In a robot's wrist a belt pulley on one side drives a reducer on the other. This shaft joins them, passing through a sleeve that turns at its own speed.

Positions from the wrist's centre, positive toward the pulley:

- Reducer's input: bore 12.02, from −125 to −77. It slides on its key. A circlip in its bore has its inner face at −123.
- Seals run on the shaft at −61 to −54 and at 14 to 17, both for 12 mm.
- Sleeve: bore 13, from 14 to 108.
- Pulley: bore 12, from 110 to 130, clamped by a taper bush.
- Ball bearing 12 × 28 × 8 at 137 to 145, tight on the shaft.
- Hub keyways: 4 wide, 1.8 deep.
- Peak torque 17 Nm, either way.
- 400 a year.

The hubs, the bearing and the seals all take 12 mm, and the sleeve leaves only half a millimetre round the shaft, so I keep one diameter from end to end, 12.01, with no shoulder. Hardened shafting, sawn and ground, gives the straightness and a surface that the two seal lips won't wear.

It runs from −122.5 to 145. That leaves 0.5 mm to the circlip, so the shaft can't wander out of the reducer and isn't squeezed when it warms.

The sliding joint sets the key. 17 Nm at 6 mm radius is 2,830 N. A key 36 mm long bears on 32 × 1.5 mm, which makes 59 MPa, low enough for a joint that moves. The pulley is clamped, so 16 mm is enough there. Both keyways are 2.5 mm deep; on the 9.5 mm left under them the shear stress is about 100 MPa. Small chamfers lead the ends into bearing and hub.

The part in build123d (millimetres):

```python
"""Input shaft."""

import math
from collections import namedtuple
from build123d import *

Holes = namedtuple("Holes", "name plane spots d depth kind head sink fine", defaults=("clear", 0, 0, False))
Ring = namedtuple("Ring", "circle count screw start dowel", defaults=(0, False))
PITCH = {3: 0.5, 4: 0.7, 5: 0.8, 6: 1, 8: 1.25, 10: 1.5, 12: 1.75, 16: 2, 20: 2.5, 24: 3}
PLUG_PITCH = {10: 1, 12: 1.5, 16: 1.5, 24: 1.5, 30: 1.5}
LEAD = 0.8  # lead-in chamfer of seats and spigots
SEATED = 0.01  # by which a ball bearing's ring is tight on its shaft (k5) and in its seat (M6)
CORNER = 10.5  # of milled pockets
POINT, HSS_POINT = 0.182, 0.3  # the cones of 140 and 118 degree drills, in diameters
X, Y, Z = Vector(1, 0, 0), Vector(0, 1, 0), Vector(0, 0, 1)


def facing(way, x=0, y=0, z=0):
    """The plane through a point that looks along a main axis."""
    return Plane((x, y, z), x_dir=Y if abs(way.X) else X, z_dir=way)


def polar(radius, angle):
    return radius * math.cos(math.radians(angle)), radius * math.sin(math.radians(angle))


def radial(radius, angle, z):
    """The plane that looks outward from the z axis, with its x along that axis."""
    return Plane((*polar(radius, angle), z), x_dir=Z, z_dir=(*polar(1, angle), 0))


def both(size):
    return -size / 2, size / 2


def oblong(x0, x1, y0, y1, edge=0):
    return [(x0, y0, edge), (x1, y0, edge), (x1, y1, edge), (x0, y1, edge)]


def outline(corners, plane=Plane.XY):
    with BuildSketch(plane) as sketch:
        Polygon(*[corner[:2] for corner in corners], align=None)
        for x, y, edge in [corner for corner in corners if corner[2:] and corner[2]]:
            vertex = sketch.vertices().sort_by_distance((x, y, 0))[0]
            if edge > 0:
                fillet(vertex, edge)
            else:
                chamfer(vertex, -edge)
    return sketch.sketch


def turn(profile, plane=Plane.XY, mode=Mode.ADD):
    """Revolves an outline of (radius, height) about the plane's normal."""
    revolve(outline(profile, Plane(plane.origin, plane.x_dir, -plane.y_dir)), Axis(plane.origin, plane.z_dir), mode=mode)


def slab(corners, plane, thickness, mode=Mode.ADD):
    extrude(outline(corners, plane), thickness, dir=plane.z_dir, mode=mode)


def stadium(length, width, plane=Plane.XY):
    with BuildSketch(plane) as sketch:
        if length > width:
            SlotOverall(length, width)
        else:
            Circle(width / 2)
    return sketch.sketch


def pitch_of(holes):
    return (PLUG_PITCH if holes.fine else PITCH).get(holes.d, 0)


def hole_profile(holes):
    r, depth = holes.d / 2, holes.depth
    mouth = [(0, 1), (holes.head / 2, 1), (holes.head / 2, -holes.sink), (r, -holes.sink)] if holes.head else [(0, 1), (r, 1)]
    if holes.kind == "tap":
        core, drilled = holes.d - pitch_of(holes), depth + 2 * pitch_of(holes)
        return mouth + [(r, -depth), (core / 2, -depth), (core / 2, -drilled), (0, -drilled - POINT * core)]
    return mouth + [(r, -depth), (0, -depth - HSS_POINT * holes.d)] if holes.kind == "ream" else mouth + [(r, -depth - 1), (0, -depth - 1)]


def hole_solid(holes):
    with BuildPart() as hole:
        turn(hole_profile(holes))
    return hole.part


def machine(*features):
    """Cuts seats and holes from the part that is being built."""
    for feature in features:
        if isinstance(feature, Holes):
            hole = hole_solid(feature)
            with Locations(*[feature.plane.location * Pos(*spot) for spot in feature.spots]):
                add(hole, mode=Mode.SUBTRACT)
        elif isinstance(feature.size, tuple):
            slab(oblong(*both(feature.size[0]), *both(feature.size[1]), CORNER), feature.plane, feature.height, Mode.SUBTRACT)
        else:
            r, mouth, top = feature.size / 2, feature.mouth, feature.height
            wall = [(r, mouth - LEAD), (r + LEAD + 0.2, mouth + 0.2), (0, mouth + 0.2)] if mouth else [(r, top), (0, top)]
            turn([(0, 0), (r, 0), *wall], feature.plane, Mode.SUBTRACT)


FOREARM_LENGTH = 1400  # axis 3 to the wrist centre
Motor = namedtuple("Motor", "frame pilot screws flange shaft reach key stator brake length kw rpm kg aside", defaults=(0,))  # rpm: rated, highest; aside: of its sockets
WRIST_MOTOR = Motor(130, 110, Ring(145, 4, 8, 45), 12, 22, 50, (6, 2.5), 140, 182, 205, 2, (2500, 5000), 10)
Reducer = namedtuple("Reducer", "ratio outside body output length flange case_screws output_screws hub bore kg")
REDUCER_4 = Reducer(100, 228, 194, 186, 69, (8, 67), Ring(210, 12, 8), Ring(170, 24, 8, -97.5), 60, 35.01, (8.2, 7.3, 0.9))
REDUCER_5 = Reducer(100, 190, 150, 104, 64, (10, 26), Ring(172, 12, 8, 15), Ring(84, 16, 8, 0, True), 36, 12.02, (4.2, 3, 0.36))
MOTOR_PITCH = 135
MOTOR_SEATS = {6: facing(-X, -115), 5: facing(-X, -63, -MOTOR_PITCH), 4: facing(-X, -29, -2 * MOTOR_PITCH)}  # stepped, a plane for each belt
SEAM = 205
WRIST_FACE = 281  # from the wrist centre back to the output of reducer 4
REDUCER_4_BACK = FOREARM_LENGTH - WRIST_FACE - REDUCER_4.length
TILT_SEAT = 62  # both sides of the tilting housing
REDUCER_5_BACK = TILT_SEAT + REDUCER_5.length
CROSS_SHAFTS = {6: 130, 5: 205}  # behind the wrist centre
BELT_CASE = (-64, -76, -137)  # inner side, floor, rim
CARTRIDGE_SEAT = 76
NOSE_BEARING = (10, 26, 8)
NOSE_SPACER_ENDS = (-136, -107)
SLEEVE_SEAL = (12, 16, 3)
BEVEL_BACK = 42
ParallelKey = namedtuple("ParallelKey", "name long wide high sunk")
KEYS = FLAT_KEY, LARGE_KEY, SMALL_KEY, INNER_KEY, INPUT_KEY, PINION_KEY = (
    ParallelKey("Flat key", 18, 6, 4, 1.9),
    ParallelKey("Large key", 22, 10, 6, 3),
    ParallelKey("Small key", 16, 4, 4, 2.5),
    ParallelKey("Inner key", 16, 3, 3, 1.8),
    ParallelKey("Input key", 36, 4, 4, 2.5),
    ParallelKey("Pinion key", 36, 6, 6, 3.5),
)
KEY_TIGHT = 0.02  # P9 keyways
BEVEL_KEY, SHAFT_NOSE = 31, 20  # from a bevel's apex
PULLEY_WIDE = 20
WRIST_PULLEYS = {6: 97, 5: 120}  # middle of each belt, from axis 4
ARM_PULLEYS = {axis: MOTOR_SEATS[axis].origin.X + WRIST_MOTOR.reach - PULLEY_WIDE / 2 for axis in (4, 5)}  # from axis 3
CARTRIDGE_BEARING, COVER_BEARING, CARRIER_BEARING, STEADY_BEARING = (20, 42, 12), (12, 28, 8), (35, 62, 14), (35, 55, 10)  # 6004, 6001, 6007, 6907
LARGE_NEEDLES = (20, 26, 16)
CARTRIDGE_END = CARTRIDGE_SEAT + 6
CARTRIDGE_BEARINGS_AT = (BEVEL_BACK, CARTRIDGE_END - CARTRIDGE_BEARING[2])
CARTRIDGE_RIB = (BEVEL_BACK + CARTRIDGE_BEARING[2], CARTRIDGE_BEARINGS_AT[1])
CARTRIDGE_SEAL = (25, 35, 7)
CARRIER_BEARING_AT = 31
CARRIER_SHOULDER = CARRIER_BEARING_AT + CARRIER_BEARING[2]
STEADY_BEARING_AT = SEAM - 5
OUTER_SHAFT_RINGS = [(CARRIER_BEARING_AT, CARRIER_SHOULDER), (STEADY_BEARING_AT, STEADY_BEARING_AT + STEADY_BEARING[2])]
Circlip = namedtuple("Circlip", "d thick groove wide rim")
SHAFT_CIRCLIP = Circlip(35, 1.5, 33, 1.6, 41)
INPUT_CIRCLIP, INPUT_CIRCLIP_AT, INPUT_END_PLAY = Circlip(12, 1, 12.5, 1.1, 9.1), 2, 0.5
SHAFT_GROOVES = [groove for low, high in OUTER_SHAFT_RINGS for groove in ((low - SHAFT_CIRCLIP.wide, low), (high, high + SHAFT_CIRCLIP.wide))]
COUPLING = (-110, -85, -69, -44)
Shaft = namedtuple("Shaft", "d bore start end keys eased", defaults=(None,))
IN_BEVEL = (FLAT_KEY, BEVEL_KEY)
INNER_SHAFT = Shaft(10 + SEATED, 0, -NOSE_SPACER_ENDS[1] - NOSE_BEARING[2] - CROSS_SHAFTS[6], FOREARM_LENGTH - CROSS_SHAFTS[6] - COUPLING[2] - 1, ((INNER_KEY, BEVEL_KEY),), BEVEL_BACK)
OUTER_SHAFT = Shaft(35 + SEATED, LARGE_NEEDLES[1], ARM_PULLEYS[4] - 22, REDUCER_4_BACK + 46, ((LARGE_KEY, ARM_PULLEYS[4] + 2), (LARGE_KEY, REDUCER_4_BACK + 28)), OUTER_SHAFT_RINGS[1][1])
BEVEL_SLEEVE = Shaft(20 + SEATED, 13, SHAFT_NOSE - 6, WRIST_PULLEYS[6] + 11, (IN_BEVEL, (FLAT_KEY, WRIST_PULLEYS[6])))
INPUT_SHAFT = Shaft(12 + SEATED, 0, INPUT_CIRCLIP_AT + INPUT_CIRCLIP.thick + INPUT_END_PLAY - REDUCER_5_BACK, COVER_BEARING[2] - BELT_CASE[2], ((INPUT_KEY, 24 - REDUCER_5_BACK), (SMALL_KEY, WRIST_PULLEYS[5])))
SHAFT_SEATS = {
    INNER_SHAFT: Holes("end screw", facing(-Z, z=INNER_SHAFT.start), [(0, 0)], 5, 11, "tap"),
    BEVEL_SLEEVE: Holes("seat of the seal", facing(-Z, z=BEVEL_SLEEVE.start), [(0, 0)], SLEEVE_SEAL[1], SLEEVE_SEAL[2] + 1, "ream"),
}


def shaft_profile(shaft, collar=False):
    """A short shaft has a collar between its cartridge's bearings, on which the seal runs."""
    r, (low, high) = shaft.d / 2, CARTRIDGE_RIB
    far, mouth = r - SEATED if shaft.eased else r, -0.5 if shaft.eased and shaft.bore else 0
    middle = [(r, low), (CARTRIDGE_SEAL[0] / 2, low, -LEAD), (CARTRIDGE_SEAL[0] / 2, high), (r, high)] if collar else [(r, shaft.eased), (far, shaft.eased + 1)] if shaft.eased else []
    return [(shaft.bore / 2, shaft.start, mouth), (r, shaft.start, -0.5), *middle, (far, shaft.end, -0.5), (shaft.bore / 2, shaft.end, mouth)]


shaft = INPUT_SHAFT
collar = False

with BuildPart() as piece:
    turn(shaft_profile(shaft, collar), Plane.XY.rotated((0, 0, 180)))
    for key, z in shaft.keys:
        extrude(stadium(key.long, key.wide - KEY_TIGHT, radial(shaft.d / 2 - key.sunk, 0, z)), key.high, mode=Mode.SUBTRACT)
    if shaft in SHAFT_SEATS:
        machine(SHAFT_SEATS[shaft])
    if shaft is OUTER_SHAFT:
        for groove in SHAFT_GROOVES:
            turn(oblong(SHAFT_CIRCLIP.groove / 2, shaft.d, *groove), mode=Mode.SUBTRACT)

result = piece.part
```
